Each propeller of a small quadcopter needs a guard above it that stays on through bumps and upside-down landings, yet comes off by hand when a blade has to be changed. Measured in mm from the rotor's axis and the floor, the propeller sweeps a radius of 23 up to z 31, and its hub, 6.6 across, ends at z 32. The surrounding lip has three sockets, at +60°, −60° and 180°: each is an opening from radius 26.05 to 27.3 and 5.5 wide, through a ledge between z 28.8 and 29.7, with a bar 1 thick on its inner side. The recess above each runs out to radius 29.55, but only to 28.3 at 180°, and is 5.6 wide. The drone weighs 82 g; 400,000 guards are needed a year.

Staying on and coming off are both the hook's work, and that picks the material. Each hook is 0.75 mm thick and 2.9 mm long and must spring 0.43 mm to pass the bar: 1.5 × 0.75 × 0.43 / 2.9² = 5.8% strain. PP takes that again and again, where ABS would soon whiten and crack.

The hook only holds the guard down. Sideways knocks go into two posts beside it, which fill the socket with 0.07 mm of play inward and outward. Each leg therefore forks into two 1 mm prongs with the hook between them. The gap also lets the mould reach the hook's toe from above, so the undercut needs no slide.

The legs climb to a ring 21.4 mm across with its top at z 42, and pass about 3.6 mm over the blade tips. The hold is estimated at 14 N upward and 9 N sideways, to be tested. The inward foot stops short and carries the gate.

The part in CadQuery (millimetres):

```python
"""Top guard."""

import math
import cadquery as cq

SHUT_OFF = 4  # lean of the edges along which the halves of a mould shut on each other
SLIP = 0.2  # play of a moulded seat, across
SPLIT = 28.8
OUTER_LEGS = (-60, 60)
INBOARD = 180
RING_R, RING_WIDTH, RING_TOP, RING_DEPTH = 10.7, 1.35, 42, 1.9
LEG = [(10.1, 41.7), (19, 38.3), (27, 32.3), (29.4, 30.6)]
LEG_DEPTH, LEG_WIDTH, FORK_R, FORK_WIDTH, PRONG = 1.8, 1.35, 18.4, 5.3, 1
GUARD_SEAT, INBOARD_END = 29.7, 27.8
EYE = (26.05, 27.3)
EYE_PLAY = 0.07
POST_LOW = 27.2
HOOK_WIDTH, HOOK_THICK, HOOK_ROOT, HOOK_LOW, TOE = 1.5, 0.75, 31.6, 27.6, 0.5


def slope(angle):
    return math.tan(math.radians(angle))


def around(middle, size):
    return middle - size / 2, middle + size / 2


def level(x, half, z):
    """A level rectangle between two values of x."""
    return cq.Wire.makePolygon([(x[0], -half, z), (x[1], -half, z), (x[1], half, z), (x[0], half, z)], close=True)


def upright(x, width):
    """A block between two values of x, from the seat to the top of the ring."""
    return (
        cq.Workplane("XY", origin=((x[0] + x[1]) / 2, 0, GUARD_SEAT))
        .rect(x[1] - x[0], width)
        .extrude(RING_TOP - GUARD_SEAT)
    )


def guard_leg(end):
    """A forked leg along x. Its prongs rest on the lip and end in the posts; the hook hangs from a bar between them."""
    inner, outer, catch, slot = EYE[0] + EYE_PLAY, EYE[1] - EYE_PLAY, SPLIT - SLIP / 2, FORK_WIDTH - 2 * PRONG
    back, knee, half = inner + HOOK_THICK, HOOK_ROOT - 0.5, HOOK_WIDTH / 2

    gap = upright((FORK_R + PRONG, FORK_R + PRONG + end), slot).edges("|Z").fillet(0.9)
    bar = cq.Workplane("XY", origin=(inner, 0, HOOK_ROOT)).box(
        HOOK_THICK, slot, RING_TOP - HOOK_ROOT, centered=(False, True, False)
    )
    side = (
        [(r, z - LEG_DEPTH) for r, z in LEG[:2]]
        + [(inner, knee), (inner, GUARD_SEAT), (LEG[-1][0], GUARD_SEAT)]
        + LEG[::-1]
    )
    leg = (
        upright((FORK_R, end), FORK_WIDTH)
        .edges("|Z and <X")
        .fillet(1.9)
        .cut(gap)
        .union(upright((LEG[0][0], FORK_R + 0.5), LEG_WIDTH))
        .union(bar)
        .intersect(cq.Workplane("XZ").polyline(side).close().extrude(FORK_WIDTH, both=True))
    )

    # posts with pointed ends, and the hook with its ramp; the hook widens toward its root
    steps = [(0, GUARD_SEAT), (0.02, POST_LOW + 0.8), (0.25, POST_LOW)]
    peg = cq.Solid.makeLoft([level((inner + less, outer - less), PRONG / 2 - less, z) for less, z in steps], True)
    for y in around(0, FORK_WIDTH - PRONG):
        leg = leg.union(cq.Workplane(obj=peg.translate(cq.Vector(0, y, 0))))
    hook = [
        ((inner, back), half + (HOOK_ROOT - catch) * slope(SHUT_OFF), HOOK_ROOT),
        ((inner, back - 0.03), half - 0.03, catch),
    ]
    toe = [
        ((inner - TOE, back - 0.03), half - 0.03, catch),
        ((inner - TOE, back - 0.04), half - 0.04, catch - 0.25),
        ((inner, back - 0.2), half - 0.1, HOOK_LOW),
    ]
    for sections in (hook, toe):
        leg = leg.union(cq.Workplane(obj=cq.Solid.makeLoft([level(*step) for step in sections], True)))
    return leg


def make_top_guard():
    profile = (
        cq.Sketch()
        .push([(RING_R - RING_WIDTH / 2, RING_TOP - RING_DEPTH / 2)])
        .rect(RING_WIDTH, RING_DEPTH)
        .reset()
        .vertices()
        .fillet(0.35)
    )
    guard = cq.Workplane("XZ").placeSketch(profile).revolve(360, (0, 0, 0), (0, 1, 0))
    outer_leg = guard_leg(LEG[-1][0])
    for angle in OUTER_LEGS:
        guard = guard.union(outer_leg.rotate((0, 0, 0), (0, 0, 1), angle))
    return guard.union(guard_leg(INBOARD_END).rotate((0, 0, 0), (0, 0, 1), INBOARD))


result = make_top_guard()
```
